This part joins a servo motor to an oil-filled gearbox and carries the front bearing. Measure from the flange face, backwards positive, about the shaft's axis.

- Gearbox: 76 mm square face, pilot 70 h7 standing 3 forward, four 5.5 holes on a 90 circle on the diagonals, tightened from behind.
- Oil seal: 30 outside, from -3 to 2.
- Bearing: 35 outside, from 3.5 to 13.5, held backwards by a 0.2 shim and a 1.5 thick DIN 472 ring. Only its outer ring may be touched.
- Shaft: 16.8 across under the seal's lip and 17 in the bearing, with a DIN 471 17x1 ring from 2.5 to 3.5, before the bearing. That ring is fitted from the front, through the shoulder between seal and bearing.
- Stator core: 70 across, front face at 18; it centres this part. The frame round it starts at 20.
- Potted coil heads: a ring 42 to 67.4 across, reaching forward to 9.5.
- Four M4 tie bolts at (-20.5, 32.5) and quarter turns, tips at 5. No oil may pass them.
- Load: 273 N radial at the bearing, 4.8 Nm of torque; hot oil in front.
- 10,000 a year.

The bearing has to sit inside the coil heads, so its seat is a slim hub, 40.6 mm across at its end, standing back from a web. The ring groove still leaves 1.9 mm of wall there.

At 10,000 a year a die pays, so the part is cast in A380 and turned only where it locates something. The web is plain and 5.3 mm thick behind the face pockets, because the potting leaves no room for ribs on that side. Four pockets lighten the face; the 8 mm ribs between them are cored from behind so that they don't become thick lumps.

A 1.5 mm shoulder parts seal and bearing. It is relieved to 30 mm, so it touches the outer ring only. Its 27 mm bore lets the shaft's ring through, which needs 25 mm while it is spread over the shaft. Behind, a 70.04 mm seat fits over the core.

The bolt threads are blind, with about 1.5 mm of metal left before the flange face, and give 7.5 mm of engagement. The corners behind the 8 mm flange are cut back for the mounting screws and their key.

CAD program (CadQuery, mm):

```python
"""Front bracket."""

import math
import cadquery as cq

SIDE = 76
FLANGE_T = 8
FLANGE_R = 6
RECESS = 12                  # corner recesses, for the key on the mounting screws
RECESS_EDGE_R = 4
RECESS_ROOT_R = 5
DRAFT = 0.6                  # on the outside of the die castings
CORE_DRAFT = 1.4             # inside them
STOCK = 0.5                  # on their turned faces
LEAD_IN = 0.5
FRAME_Z = 20                 # the seam with the stator frame
TIE_BOLT = (-20.5, 32.5)     # four M4, turned about the axis
LOBE_POCKET = (13.5, 22.6, 34)  # cores the eight lobes from inside: from, to, height
CLEAR = {2.5: 2.9, 3: 3.4, 4: 4.5}
TAP_DRILL = {2.5: 2.05, 3: 2.5, 4: 3.3, 5: 4.2}
PILOT_D = 70
PILOT_H = 3
MOUNT_PCD = 90
MOUNT_D = 5.5
MOUNT_ANGLES = (45, 135, 225, 315)
POCKET_HUB_D = 38.5
POCKET_RIM_D = 66.6
POCKET_DEPTH = 6.5
FACE_RIB_W = 8
SEAL = (17, 30, 5)           # DIN 3760 lip seal: shaft, outside, width
SEAL_STOP_D = 27
FRONT_BEARING = (17, 35, 10)  # 6003: its hub fits inside the coil heads
FRONT_BEARING_Z = 3.5
FRONT_RELIEF_D = 30          # the shoulder touches the outer ring only
BOND_PLAY = 0.02             # retaining compound keeps the outer ring from creeping in the hot aluminium
BEARING_SHIM = (25, 35, 0.2)  # DIN 988, picked to leave under 0.05 between bearing and ring
BORE_RING = (37, 1.6, 1.5)   # DIN 472 for 35: groove, its width, ring
FRONT_HUB = (40.6, 17.2)     # outside, end
FRONT_WEB_Z = 8.8            # a plain thick web: the potting leaves no room for ribs
RIB_CORE = (3.4, 20.8, 35.4, 1.5)  # behind each rib of the face: width, from, to, floor
STATOR_ROOM_D = 69
TIE_BOSS_Z = 12.5
TIE_THREAD = (8.7, 10)       # tapped, drilled
SPIGOT_PLAY = 0.04
CORE_D = 70
CORE_Z = 18                  # the core stands out of the frame at both ends, as pilot of bracket and housing


def polar(radius, angle):
    return radius * math.cos(math.radians(angle)), radius * math.sin(math.radians(angle))


def corners(tool):
    """A tool and its three copies, a quarter turn apart."""
    return cq.Workplane().newObject([tool.rotate((0, 0, 0), (0, 0, 1), angle).val() for angle in (0, 90, 180, 270)])


def lean(height, angle):
    return height * math.tan(math.radians(angle))


def half_section(*points):
    """Points (radius, z), to be revolved about z."""
    return cq.Workplane("XZ").polyline(points).close()


def cone(point, z, bottom, top, height):
    """An upright cone that stands on z."""
    return cq.Workplane(obj=cq.Solid.makeCone(bottom, top, height, cq.Vector(*point, z)))


def rounded_rectangle(width, height, radius):
    return cq.Sketch().rect(width, height).vertices().fillet(radius)


def body_outline():
    """The square with its four corner recesses."""
    return (
        cq.Sketch()
        .rect(SIDE, SIDE)
        .rarray(SIDE, SIDE, 2, 2)
        .rect(2 * RECESS, 2 * RECESS, mode="s")
        .reset()
        .vertices("not(<X or >X or <Y or >Y)")
        .fillet(RECESS_ROOT_R)
        .reset()
        .vertices("<X or >X or <Y or >Y")
        .fillet(RECESS_EDGE_R)
        .reset()
    )


def lobe_pocket(side, mouth, floor):
    """Cores one lobe, from z = mouth down to z = floor: side -1 is a tie bolt's lobe, +1 its neighbour."""
    start, end, top = LOBE_POCKET
    way, depth = CLEAR[4] / 2 + 0.1, mouth - floor
    splay = lean(depth, CORE_DRAFT)
    pocket = (
        cq.Workplane(origin=(side * (start + end) / 2, top - 5, floor))
        .placeSketch(
            rounded_rectangle(end - start - 2 * splay, 10 - 2 * splay, 2.4 - splay),
            rounded_rectangle(end - start, 10, 2.4).moved(cq.Location(cq.Vector(0, 0, depth))),
        )
        .loft()
    )
    if side < 0:
        pocket = pocket.union(cone(TIE_BOLT, floor, way, way + splay, depth))
    return pocket


def tapped_hole(size, tapped, drilled):
    """A blind thread that runs down from z = 0, with its tap drill's point."""
    core = TAP_DRILL[size] / 2
    return half_section((0, 0), (size / 2, 0), (size / 2, -tapped), (core, -tapped), (core, -drilled), (0, -drilled - lean(core, 31))).revolve()


SEAL_Z = SEAL[2] - PILOT_H
FRONT_SEAT_END = FRONT_BEARING_Z + FRONT_BEARING[2]
BORE_RING_Z = FRONT_SEAT_END + BEARING_SHIM[2]
BORE_GROOVE_Z = BORE_RING_Z + BORE_RING[2] - BORE_RING[1]


def face_pockets():
    """Four pockets between the pilot and the hub."""
    hub, rim = POCKET_HUB_D / 2, POCKET_RIM_D / 2
    hub_angle, rim_angle = (MOUNT_ANGLES[0] - math.degrees(math.asin(FACE_RIB_W / 2 / radius)) for radius in (hub, rim))
    outline = (
        cq.Workplane()
        .moveTo(*polar(hub, hub_angle))
        .threePointArc((hub, 0), polar(hub, -hub_angle))
        .lineTo(*polar(rim, -rim_angle))
        .threePointArc((rim, 0), polar(rim, rim_angle))
        .close()
    )
    plan = cq.Sketch().face(outline.val()).vertices().fillet(1.2)
    pocket = (
        cq.Workplane(origin=(0, 0, -PILOT_H - STOCK))
        .placeSketch(plan)
        .extrude(POCKET_DEPTH + STOCK, taper=4)
        .faces(">Z")
        .edges()
        .fillet(0.6)
    )
    return corners(pocket)


def cast_front_bracket():
    """As it leaves the die, which parts at the flange face."""
    nose, back = -PILOT_H - STOCK, FRAME_Z + STOCK
    flange = cq.Workplane(origin=(0, 0, -STOCK)).placeSketch(rounded_rectangle(SIDE, SIDE, FLANGE_R)).extrude(FLANGE_T + STOCK, taper=DRAFT)
    body = cq.Workplane(origin=(0, 0, -STOCK)).placeSketch(body_outline()).extrude(back + STOCK, taper=DRAFT)
    pilot, room, hub = PILOT_D / 2 + STOCK, STATOR_ROOM_D / 2, FRONT_HUB[0] / 2
    casting = flange.union(body).union(half_section((0, nose), (pilot - 0.1, nose), (pilot, -STOCK), (0, -STOCK)).revolve())
    # room for the coil heads
    casting = casting.cut(
        half_section((0, back), (room, back), (room - 0.35, FRONT_WEB_Z + 1), (room - 1.35, FRONT_WEB_Z), (hub + 1.25, FRONT_WEB_Z), (hub + 0.25, FRONT_WEB_Z + 1),
                     (hub, FRONT_HUB[1]), (0, FRONT_HUB[1])).revolve()
    )
    # thick places are cored from behind
    width, inner, outer, floor = RIB_CORE
    length, spread = outer - inner - 0.6, 2 * lean(back - floor, 1.5)
    rib_core = (
        cq.Workplane(origin=((inner + outer) / 2, 0, floor))
        .slot2D(length, width - 0.6)
        .workplane(offset=back - floor)
        .slot2D(length + spread, width - 0.6 + spread)
        .loft()
        .rotate((0, 0, 0), (0, 0, 1), 45)
    )
    casting = (
        casting
        .cut(corners(lobe_pocket(-1, back, TIE_BOSS_Z)))
        .cut(corners(lobe_pocket(1, back, FRONT_WEB_Z)))
        .cut(corners(cone(TIE_BOLT, TIE_BOSS_Z - 9, 1.25, 1.55, 9)))
        .cut(corners(cone((LOBE_POCKET[1] - 2.6, LOBE_POCKET[2] - 2.6), FRONT_WEB_Z - 5.5, 1.45, 1.7, 5.5)))
        .cut(corners(rib_core))
        .cut(corners(cone(polar(MOUNT_PCD / 2, MOUNT_ANGLES[0]), -STOCK, MOUNT_D / 2 - 0.5, MOUNT_D / 2 - 0.2, FLANGE_T + STOCK)))
        .cut(face_pockets())
    )
    # cored bores
    seal, stop, seat = SEAL[1] / 2 - STOCK, SEAL_STOP_D / 2 - STOCK, FRONT_BEARING[1] / 2 - STOCK
    return casting.cut(
        half_section((0, nose), (seal + 0.2, nose), (seal - 0.2, SEAL_Z - STOCK), (stop - 0.2, SEAL_Z - STOCK), (stop, FRONT_BEARING_Z + STOCK),
                     (seat - 0.3, FRONT_BEARING_Z + STOCK), (seat + 0.3, FRONT_HUB[1]), (0, FRONT_HUB[1])).revolve()
    )


BRACKET_FACE = [(PILOT_D / 2 - LEAD_IN, -PILOT_H), (PILOT_D / 2, LEAD_IN - PILOT_H), (PILOT_D / 2, 0), (0.7 * SIDE, 0)]
BRACKET_SEAL_BORE = [(SEAL[1] / 2 + LEAD_IN, -PILOT_H), (SEAL[1] / 2, 0.8 - PILOT_H), (SEAL[1] / 2, SEAL_Z), (SEAL_STOP_D / 2, SEAL_Z)]
CORE_SEAT_R = (CORE_D + SPIGOT_PLAY) / 2
BRACKET_CORE_SEAT = [(CORE_SEAT_R + 0.3, FRAME_Z), (CORE_SEAT_R, FRAME_Z - 0.3), (CORE_SEAT_R, CORE_Z - 0.5), (STATOR_ROOM_D / 2 - 1, CORE_Z - 0.5)]
BRACKET_SEAT_R = (FRONT_BEARING[1] + BOND_PLAY) / 2
BRACKET_SEAT = [(BRACKET_SEAT_R + LEAD_IN, FRONT_HUB[1]), (BRACKET_SEAT_R, FRONT_HUB[1] - 0.8), (BRACKET_SEAT_R, FRONT_BEARING_Z),
                (FRONT_RELIEF_D / 2, FRONT_BEARING_Z), (FRONT_RELIEF_D / 2, FRONT_BEARING_Z - 0.5), (SEAL_STOP_D / 2, FRONT_BEARING_Z - 0.5), (SEAL_STOP_D / 2, SEAL_Z)]

front, rear = -PILOT_H - 1, FRAME_Z + 1
bracket = (
    cast_front_bracket()
    .cut(half_section((0, front), (0, SEAL_Z), *BRACKET_SEAL_BORE[::-1], *BRACKET_FACE, (BRACKET_FACE[-1][0], front)).revolve())
    .cut(half_section((0, rear), (0, SEAL_Z), *BRACKET_SEAT[::-1], *BRACKET_CORE_SEAT[::-1], (SIDE, FRAME_Z), (SIDE, rear)).revolve())
    .cut(cq.Workplane(origin=(0, 0, BORE_GROOVE_Z)).circle(BORE_RING[0] / 2).extrude(BORE_RING[1]))
    .cut(cq.Workplane().pushPoints([polar(MOUNT_PCD / 2, angle) for angle in MOUNT_ANGLES]).circle(MOUNT_D / 2).extrude(FLANGE_T))
    .cut(corners(tapped_hole(4, *TIE_THREAD).translate((*TIE_BOLT, TIE_BOSS_Z))))
)

result = bracket
```
